Please design the floor plate of a small quadcopter. Four 5 mm thick arms lie on it, clamped from above by another plate. Positions are (x, y) in mm; x is from the centreline and y grows towards the tail.

- M3 clamp screws from below: (±15.25, -26.25), (±15.25, 4.25), (±25.1, -28.7), (±24.3, 14.3).
- The arms' inner ends, 13 to 14 mm wide, press down with up to 52 N each at (±8, -23) and (±10, -2).
- Two camera cheeks stand on it at |x| 12 to 18, from y -90 to -57, with M3 screws from below at (±15, -83) and (±15, -62).
- Between the cheeks a soft lip butts on the plate's front edge, which is set back by up to 2.7 mm for it. The screws at y -83 hold the lip too.
- With the plate on, a 2 mm hex key must reach screw heads above it at (±15, -41) and (±15, 19). The heads are 5.7 mm wide.

It lands on grass and gravel. We need 2,000 a year, cheaply, and our router can't extract conductive dust.

The plate has to tie the arms to the camera cheeks and still let a key through. Conductive dust rules out carbon sheet, so I rout it from 2.5 mm phenolic laminate. The worst arm end presses 8.5 mm from its nearest screw: 52 × 8.5 = 442 N mm on 14 mm of width, or 30 MPa, which the laminate bears.

Ears reach out to 33 mm each side, past the outer arm screws, so that less of each arm hangs free. The nose is 36 mm wide, to match the cheeks' outer faces. All screw holes are 3.2 mm.

Two more 3.2 mm holes at y -41 pass the key. At y 19 the rear edge is cut back instead and runs 4 mm from the screw's axis, clear of its head. Two windows on the centreline lighten the nose. No inside corner is tighter than 2 mm, so an ordinary cutter gets round, and the top edge has a 0.4 mm chamfer.

The model, in build123d:

```python
"""Bottom plate."""

import math
from build123d import *

FRONT_MOTOR, FRONT_SWEEP = (97.5, -55), -20  # right-hand motor, and its arm's angle from +x
REAR_MOTOR, REAR_SWEEP = (84, 83), 49
PLATE_T = 2.5
POST_X, FRONT_POST_Y, MID_POST_Y = 15, -41, 19
REAR_POST = (12.8, 67.5)
STACK_Y, STACK_PITCH = (FRONT_POST_Y + MID_POST_Y) / 2, 30.5  # standard 30.5 mm flight stack
M3_CLEAR = 3.2
EDGE = 0.4  # chamfer on the routed plates
FRONT_BOLT, REAR_BOLT = -77, -91  # outer root bolt, along the arm
ROOT_EARS = [(28.5, -37, 2), (33.8, -24, 2.5), (24.5, -19, 4), (24.5, 0, 6), (33.6, 13.2, 2), (28.4, 20.6, 2)]
NOSE_Y, NOSE_HALF = -90, 18
NOSE_EDGE = [(0, NOSE_Y, 16), (9, -87, 2), (12, NOSE_Y, 1)]  # set back between the camera cheeks, for the soft lip
BOTTOM_OUTLINE = [*NOSE_EDGE, (NOSE_HALF, NOSE_Y, 1), (NOSE_HALF, -37.5, 3), *ROOT_EARS, (21.5, 20.2, 3), (14, 11.5, 4)]
BOTTOM_WINDOWS = [[(8, -77, 2), (8, -63, 2), (4, -59, 2)], [(7, -53, 2), (7, -42, 2), (3, -38, 2)]]
CAGE_TOP_YS, CAGE_FOOT_YS = (-78.5, -49.5), (-83, -62)


def both(points):
    """Each point, and its twin on the left."""
    return [(side * p[0], *p[1:]) for p in points for side in (-1, 1)]


def whole(half):
    """All corners of an outline that is symmetric about the y axis."""
    return [*half, *[(-x, y, r) for x, y, r in reversed(half) if x]]


def anticlockwise(corners):
    return corners if sum(a[0] * b[1] - a[1] * b[0] for a, b in zip(corners, corners[1:] + corners[:1])) > 0 else corners[::-1]


def legs(corners):
    """Each corner, the directions to its neighbours, half the angle between them, and its radius."""
    points = [Vector(x, y) for x, y, _ in corners]
    for k, corner in enumerate(points):
        back, ahead = ((points[(k + step) % len(points)] - corner).normalized() for step in (-1, 1))
        yield corner, back, ahead, math.radians(back.get_angle(ahead)) / 2, corners[k][2]


def outline(corners, plane=Plane.XY):
    """A flat face through corners (x, y, radius), each rounded by its radius."""
    bends = [(corner + back * (radius / math.tan(half)), corner + (back + ahead).normalized() * (radius / math.sin(half) - radius), corner + ahead * (radius / math.tan(half)))
             for corner, back, ahead, half, radius in legs(anticlockwise(corners))]
    edges = []
    for (start, middle, end), following in zip(bends, bends[1:] + bends[:1]):
        if (end - start).length > 1e-6:
            edges.append(Edge.make_three_point_arc(start, middle, end))
        edges.append(Edge.make_line(end, following[0]))
    return plane.from_local_coords(Face(Wire(edges)))


def flat(place):
    return place.position.X, place.position.Y


FRONT_ARM, REAR_ARM = Pos(*FRONT_MOTOR) * Rot(Z=FRONT_SWEEP), Pos(*REAR_MOTOR) * Rot(Z=REAR_SWEEP)
STACK_CORNERS = both([(STACK_PITCH / 2, -STACK_PITCH / 2), (STACK_PITCH / 2, STACK_PITCH / 2)])
STACK_HOLES = [(x, STACK_Y + y) for x, y in STACK_CORNERS]
ROOT_HOLES = both([flat(FRONT_ARM * Pos(FRONT_BOLT, 0)), flat(REAR_ARM * Pos(REAR_BOLT, 0))])
POSTS = both([(POST_X, FRONT_POST_Y), (POST_X, MID_POST_Y), REAR_POST])
CAGE_TOPS, CAGE_FEET = (both([(POST_X, y) for y in ys]) for ys in (CAGE_TOP_YS, CAGE_FOOT_YS))
DRIVER_HOLES = POSTS[:2]  # in the bottom plate, for a key to reach the front standoffs' screws


def break_edges(plate, levels):
    """Chamfers the outline of a routed plate on its top face (-1) or underside (0)."""
    return chamfer([edge for level in levels for edge in plate.faces().filter_by(Plane.XY).sort_by(Axis.Z)[level].outer_wire().edges()], EDGE)


with BuildPart() as plate:
    extrude(outline(whole(BOTTOM_OUTLINE)), PLATE_T)
    break_edges(plate, (-1,))
    for window in BOTTOM_WINDOWS:
        extrude(outline(whole(window)), PLATE_T, mode=Mode.SUBTRACT)
    with Locations(*STACK_HOLES, *ROOT_HOLES, *CAGE_FEET, *DRIVER_HOLES):
        Hole(M3_CLEAR / 2)

result = plate.part
```
